- Fixed way for the vertical focus slide of a 1000x microscope; play shows in the image.
- Datum: focus pinion's axis, which runs sideways, and the centre plane. Millimetres.
- Stand: upright seat 9 behind the axis; four 4.5 holes, ±9 sideways, 22 and 72 up.
- Slide: 95 long, moving between 42.9 below and 82.1 above. Its 60° dovetail is 34 wide 22 in front of the axis, 43.2 wide 14 in front.
- Slide's rack: 10 wide, tips 4.25 in front, lower end level with the slide's.
- Pinion sleeves: Ø12, from 6 either side of centre outward.
- Brass gib on the right flank: back face 25 from centre. Key holes in the stand, 18 in front, at −18, 23, 48.5 and 74.
- Ends the slide's descent against the rack: 1000/4.75 + 15 = 225 N.
- Room: 66 wide, from −54 to 87.4.
- 5,000 a year.

The section is the same all the way up, so an extrusion gives most of the shape. At 136 mm each, a year takes 680 m, enough for a die of our own. Only the left flank and the way's floor are milled, in one clamping, so they stay true to each other. Black anodising finishes it.

The 136 mm length holds the whole slide at both ends of its travel. On the right a 6 mm wall carries four M3 threads, whose screws press the gib against the dovetail and take out play.

A 12 mm slot behind the floor gives the rack 1 mm on each side. A rib 28 mm wide reaches back to the stand and takes the four M4 threads. The 13 mm cross hole clears the sleeves by 0.5 mm and breaks into the slot, where pinion and rack meet. A 3 mm hole below it takes a spring pin that stops the rack.

The model, in OpenSCAD:

```openscad
// Focus guide. x runs back, y left and z up; the focus pinion's axis
// lies at x = FOCUS_X, z = FOCUS_Z, and the centre plane is y = 0.

$fn = 96;
eps = 0.01;

PITCH_M4 = 0.7;
FLANK = tan(30);  // the focus slides in a 60 degree dovetail
WAY_PLAY = 0.04;
FOCUS_X = 118;
FOCUS_Z = 63;
WALL_X = 127;
LIFT_DOWN = 5.9;
SLIDE_Z = 26;
GUIDE_Z = 14;
GUIDE_TOP = 150;
WAY_X = 96;
WAY_DEPTH = 8;
WAY_NECK = 17;
WAY_FLOOR = WAY_X + WAY_DEPTH;
WAY_WIDE = WAY_NECK + WAY_DEPTH * FLANK;
WAY_MOUTH = WAY_NECK + 0.3 * FLANK + WAY_PLAY;
GUIDE_SECTION = [
    [WAY_X + 0.3, WAY_MOUTH], [WAY_FLOOR, WAY_WIDE + WAY_PLAY],
    [WAY_FLOOR, 6], [115, 6], [115, -6], [WAY_FLOOR, -6],
    [WAY_FLOOR, -26], [WAY_X + 0.3, -26], [WAY_X + 0.3, -32], [110, -32],
    [110, -14], [WALL_X, -14], [WALL_X, 14], [110, 14],
    [110, 32], [WAY_X + 0.3, 32]
];
GIB_X = 100;
GIB_SCREWS = [137, 111.5, 86, 45];
GUIDE_SCREWS = [for (z = [85, 135], s = [1, -1]) [s * 9, z]];
LOW_STOP_Z = SLIDE_Z - LIFT_DOWN - 1.5;

// Holes start at the origin and run along +z.
module through_hole(d, depth) {
    translate([0, 0, -eps])
        cylinder(d = d, h = depth + 2 * eps);
}

// Full diameter over the thread, then the tap drill and its point.
module tap_blind(d, depth, pitch) {
    r = d / 2;
    core = round((d - pitch) * 20) / 20 / 2;
    deep = depth + 3 * pitch;
    rotate_extrude()
        polygon([[0, -eps], [r, -eps], [r, depth], [core, depth],
                 [core, deep], [0, deep + 0.6 * core]]);
}

module front(at) {
    translate(at) rotate([0, -90, 0]) children();
}

module left(at) {
    translate(at) rotate([-90, 0, 0]) children();
}

difference() {
    translate([0, 0, GUIDE_Z])
        linear_extrude(GUIDE_TOP - GUIDE_Z)
            polygon(GUIDE_SECTION);

    for (p = GUIDE_SCREWS)
        front([WALL_X, p[0], p[1]]) tap_blind(4, 7.5, PITCH_M4);

    for (z = GIB_SCREWS)
        left([GIB_X, -32, z]) through_hole(3, 6);

    front([WALL_X, 0, LOW_STOP_Z]) through_hole(3, 12);

    left([FOCUS_X, -14, FOCUS_Z]) through_hole(13, 28);
}
```
